One end of a ceramic vacuum interrupter has to be closed round a stem that moves. Heights are from the ceramic's upper end face, which is metallised for brazing.

- Ceramic tube: bore 62 mm; its end face is flat out to 70 mm diameter.
- Moving stem: copper, 22 mm diameter, carries 630 A at 50 Hz, slides 9 mm and must be guided.
- Bellows round the stem: 27 mm bore, 38 mm outside, upper end at height 0. Gas fills its inside, vacuum lies outside it.
- A copper block sits above, its underside at height 16 mm.
- SF6 outside at up to 1.59 bar absolute, vacuum in the bottle.
- All joints are brazed in one furnace run at about 800 °C. The ceramic must not crack as it cools.
- 2,400 a year.

The hard part is joining steel to ceramic. Between 800 °C and room temperature a 68 mm steel ring shrinks about 10 × 10⁻⁶ × 800 × 68 = 0.5 mm more than the ceramic. A solid rim could crack the ceramic. So the flange stands on a skirt only 0.8 mm thick and 4 mm high, brazed on its edge, which yields instead.

Behind the skirt a groove leaves a disc 1.5 mm thick. Even taken as a plain disc resting on its edge, it sees 1.24 × 0.16 × 33.2² / 1.5² = 97 MPa from the gas.

A 26.9 mm spigot centres the bellows with 0.1 mm for braze. With the boss above, it makes the guide bore 18 mm long. The bore is 22.1 mm, and the boss ends 4 mm below the copper block.

I turn it from stainless 304L, with bore and brazing edge in one holding so that the stem runs true to the ceramic. The steel is practically non-magnetic, so the current through the bore hardly heats it.

CAD program (build123d, mm):

```python
"""Guide flange. Shuts the bottle's upper end, carries the bellows and guides the moving stem; its thin skirt is brazed on edge, and yields as it cools on the ceramic. The ceramic's upper end face, height 0 in the brief, lies at z = 118."""

import math
from build123d import *

def offset_to(spot, origin):
    return (spot[0] - origin[0], spot[1] - origin[1], *spot[2:])


ORIGIN = (0, 0)
PLAY = 0.05
BOTTLE_H = 130
STEM_D = 22
ENVELOPE = (6, 118)
GUIDE_RIM = 1.5
SKIRT_D = 68
SKIRT_H = 4
SKIRT_T = 0.8
BELLOWS_D = 38
BELLOWS_BORE = 27
BRAZE_GAP = 0.1
PLANES = {"x": (Plane.YZ, 1), "y": (Plane.XZ, -1), "z": (Plane.XY, 1)}


def poly(*corners, origin=ORIGIN):
    """An outline through corners (u, v), or (u, v, radius) where they are rounded."""
    corners = [offset_to(c, origin) for c in corners]
    with BuildSketch() as outline:
        Polygon(*[c[:2] for c in corners], align=None)
        for corner in corners:
            if len(corner) > 2 and corner[2]:
                fillet(outline.vertices().sort_by_distance((*corner[:2], 0))[0], corner[2])
    return outline.sketch


def discs(diameter, *spots, origin=ORIGIN):
    with BuildSketch() as outline:
        with Locations(*[offset_to(s, origin) for s in spots or [origin]]):
            Circle(diameter / 2)
    return outline.sketch


def pad(axis, start, end, *outlines, less=(), mode=Mode.ADD):
    """Sketches outlines square to the axis (x: y, z; y: x, z; z: x, y) and extrudes them from start to end."""
    plane, way = PLANES[axis]
    with BuildSketch(plane.offset(way * start)) as section:
        add(outlines)
        if less:
            add(less, mode=Mode.SUBTRACT)
    extrude(section.sketch, amount=way * (end - start), dir=plane.z_dir, mode=mode)


def cut(axis, start, end, *outlines, less=()):
    pad(axis, start, end, *outlines, less=less, mode=Mode.SUBTRACT)


def turn(axis, *profile, mode=Mode.ADD):
    """Revolves a profile of (radius, place along the axis) about y or z."""
    plane, about = {"y": (Plane.XY, Axis.Y), "z": (Plane.XZ, Axis.Z)}[axis]
    revolve(plane * poly(*profile), about, mode=mode)


def steps(axis, start, *lands, edge=0.5):
    """A stepped round piece from start, each land (diameter, where it ends), with both ends chamfered."""
    way = math.copysign(edge, lands[0][1] - start)
    rim = [(d / 2, at) for (d, end), begin in zip(lands, [start, *[land[1] for land in lands]]) for at in (begin, end)]
    (first, _), (last, end) = rim[0], rim[-1]
    turn(axis, (0, start), (first - edge, start), (first, start + way), *rim[1:-1], (last, end - way), (last - edge, end), (0, end))


def guide_flange_blank():
    with BuildPart() as flange:
        steps("z", ENVELOPE[1] - 6, (BELLOWS_BORE - BRAZE_GAP, ENVELOPE[1]), (SKIRT_D, ENVELOPE[1] + SKIRT_H + GUIDE_RIM), (BELLOWS_BORE, BOTTLE_H))
        fillet(flange.edges().filter_by(GeomType.CIRCLE).group_by(SortBy.RADIUS)[-1].sort_by(Axis.Z)[-1], 1)
        cut("z", 0, BOTTLE_H, discs(STEM_D + 2 * PLAY))
    return flange.part


blank = guide_flange_blank()
with BuildPart() as flange:
    add(blank)
    cut("z", ENVELOPE[1], ENVELOPE[1] + SKIRT_H, discs(SKIRT_D - 2 * SKIRT_T), less=[discs(BELLOWS_D + 1)])

result = flange.part
```
